A plastic terminal strip spans a switchgear frame between two steel side plates. At each end one part secures it to the plate and covers the plate's cut top edge, where control wires are handled.

Datum: the upper hole's axis, on the plate's outer face.
- Plate 2.5 mm thick; its top edge is 17 mm above the datum.
- Holes in the plate: 3.4 mm at the datum, 3.1 mm at 16 mm below it.
- Behind them the strip has holes of 2.3 and 3.0 mm, both right through a 4.4 mm wall.
- The strip must not turn about the upper hole when wires are plugged in by hand.
- Cover at least 45 mm of the edge, centred on the datum.
- Nothing may stand out more than 5 mm.
- Flame-retardant and insulating; the same piece fits both ends.
- 6,000 a year.

One moulding can clamp, locate and cover, so I use glass-filled, flame-retardant nylon. A 2.9 mm tapping screw passes through a 3.2 mm hole and bites into the strip's 2.3 mm hole. Its head sits in a recess, 1.5 mm above the plate, and so ends about 4 mm out.

A screw alone would let the strip turn. A 2.8 mm peg, 16 mm lower, passes through the plate and reaches 4 mm into the strip. It tapers slightly for the mould, so its play there is 0.12 to 0.16 mm all round.

The body is 50 mm long and 3 mm thick, and thins to 1 mm at its lower edge. At the top a 2 mm lip lies over the full 2.5 mm of the cut edge. The piece is symmetrical about the screw and peg, so it serves left and right from one mould.

CAD program (CadQuery, mm):

```python
"""End cap."""

import cadquery as cq

DRAFT = 0.5
FRAME_T = 2.5
FRAME_FRONT_Z = 458
END_CAP_SCREW = (67, 441)
END_CAP_T = 3
END_CAP_PEG, END_CAP_PEG_D, END_CAP_PEG_PLAY = (0, -16), 3, 0.2  # from the screw; through the side plate into the terminal strip

top = FRAME_FRONT_Z - END_CAP_SCREW[1]
height = top + 2 + 29
middle = (0, 0, (top + 2 - 29) / 2)

# x = 0 on the side plate's outer face; the lip lies on its top edge
plate = (
    cq.Workplane("YZ", origin=middle)
    .placeSketch(cq.Sketch().rect(50, height).vertices().fillet(1))
    .extrude(END_CAP_T, taper=1)
)
lip = (
    cq.Workplane("ZY", origin=middle)
    .placeSketch(cq.Sketch().rect(height, 50).vertices().fillet(1))
    .extrude(FRAME_T, taper=1)
)
side = (
    cq.Workplane("XZ")
    .moveTo(0, -29)
    .lineTo(1, -29)
    .lineTo(END_CAP_T, -17)
    .lineTo(END_CAP_T, top + 2 - 1.5)
    .tangentArcPoint((END_CAP_T - 1.5, top + 2), relative=False)
    .lineTo(-FRAME_T, top + 2)
    .lineTo(-FRAME_T, top)
    .lineTo(0, top)
    .close()
    .extrude(30, both=True)
)
peg = (
    cq.Workplane("ZY", origin=(0, *END_CAP_PEG))
    .circle((END_CAP_PEG_D - END_CAP_PEG_PLAY) / 2)
    .extrude(FRAME_T + 4, taper=DRAFT)
)
screw_head = cq.Workplane("ZY", origin=(END_CAP_T, 0, 0)).circle(6.2 / 2).extrude(END_CAP_T - 1.5, taper=1)
screw_hole = cq.Workplane("YZ").circle(3.2 / 2).extrude(END_CAP_T)

result = plate.union(lip).intersect(side).union(peg).cut(screw_head).cut(screw_hole)
```
